- Front plate of an ROV's tilting camera head. It joins the camera housing to two hinge cheeks and carries six lamps round the lens.
- Datum: tilt axis and line of sight. Places are (across, up), mm.
- Cheeks: ends 8 × 32, 22 ahead of the axis; M4 threads at (±34, ±9).
- Camera housing: 56 across, passing through. Its 72 mm flange bears on the plate's front; M3 threads on radius 32.5, at 45°.
- Lamps: two 30 across, four 28 across. Each has an M10 × 1 stud 10 long and a nut 5 thick, 16 across flats, tightened with a socket.
- Foam blocks stand 80 to either side.
- The head tilts 50° each way; a knock can put 1.2 N m on it.
- Silty fresh and sea water; 60 a year.

Six lamps and the camera seat on one flat front face, so they aim the same way. Acetal, 10 mm thick, stays light and needs no coating.

The studs are only 10 mm long, so a full-thickness plate would leave nothing for the nuts. Counterbores 23 mm across in the back leave a 4.5 mm web: 4.5 + 5 fits the stud, and a socket fits round the nut.

The larger lamps stand 55 mm above and below the lens, the others at (±38, ±46). That keeps all of them clear of the camera's flange and of the cheeks behind. The outline follows the lamps at 15 mm from their centres, which makes the plate 106 × 140 mm.

The M4 holes for the cheeks are countersunk in front, because the camera's flange lies partly over them. The cheeks therefore go on first. The camera's opening is 56.2 mm.

The model, in build123d:

```python
"""Lamp plate. z runs forward along the line of sight from the plate's back, which lies 22 ahead of the tilt axis; x runs to port, y up."""

import math
from build123d import *

PLATE_T = 10
CLEAR = {2: 2.4, 2.5: 2.9, 3: 3.4, 4: 4.5, 5: 5.5, 6: 6.6}
PORT_CLEAR = 10.2
LAMP_WEB, NUT_ROOM = 4.5, 23  # the lamps' nuts lie sunk in the plate's back
HEAD_FLOODS, HEAD_SPOTS = [(0, 55), (0, -55)], [(-38, 46), (38, 46), (-38, -46), (38, -46)]
CAMERA_D = 56
CAMERA_PCD = 65
CHEEK_Y = 30
CHEEK_T = 8
CHEEK_SCREWS = 18
FLOOD_D = 30
DOWN = (Align.CENTER, Align.CENTER, Align.MAX)
SIDES = (-1, 1)  # starboard, port


def frame(origin, z, x=None):
    return Plane(origin, x_dir=x, z_dir=z).location


def ring(radius, count, start=0):
    return [(radius * math.cos(a), radius * math.sin(a)) for a in (math.radians(start + 360 * k / count) for k in range(count))]


def grid(dx, dy):
    return [(i * dx / 2, j * dy / 2) for i in SIDES for j in SIDES]


def drill(d, depth):
    Cylinder(d / 2, depth, align=DOWN, mode=Mode.SUBTRACT)


def countersink(d, head, depth):
    drill(d, depth)
    Cone(d / 2, head / 2, (head - d) / 2, align=DOWN, mode=Mode.SUBTRACT)


SUNK = {3: 6.72, 4: 8.96}  # ISO 10642 head diameters
CHEEK_HOLES = grid(2 * CHEEK_Y + CHEEK_T, CHEEK_SCREWS)

(wide, high), top = HEAD_SPOTS[1], HEAD_FLOODS[0][1]
with BuildPart() as plate:
    with BuildSketch():
        Polygon((0, -top), (wide, -high), (wide, high), (0, top), (-wide, high), (-wide, -high), align=None)
        offset(amount=FLOOD_D / 2)
        Circle(CAMERA_D / 2 + 0.1, mode=Mode.SUBTRACT)
    extrude(amount=PLATE_T)
    with Locations(*[(x, y, PLATE_T) for x, y in HEAD_FLOODS + HEAD_SPOTS]):
        drill(PORT_CLEAR, PLATE_T)
    with Locations(*[frame((x, y, 0), (0, 0, -1)) for x, y in HEAD_FLOODS + HEAD_SPOTS]):
        drill(NUT_ROOM, PLATE_T - LAMP_WEB)
    with Locations(*[(x, y, PLATE_T) for x, y in ring(CAMERA_PCD / 2, 4, 45)]):
        drill(CLEAR[3], PLATE_T)
    with Locations(*[(x, y, PLATE_T) for x, y in CHEEK_HOLES]):
        countersink(CLEAR[4], SUNK[4], PLATE_T)

result = plate.part
```
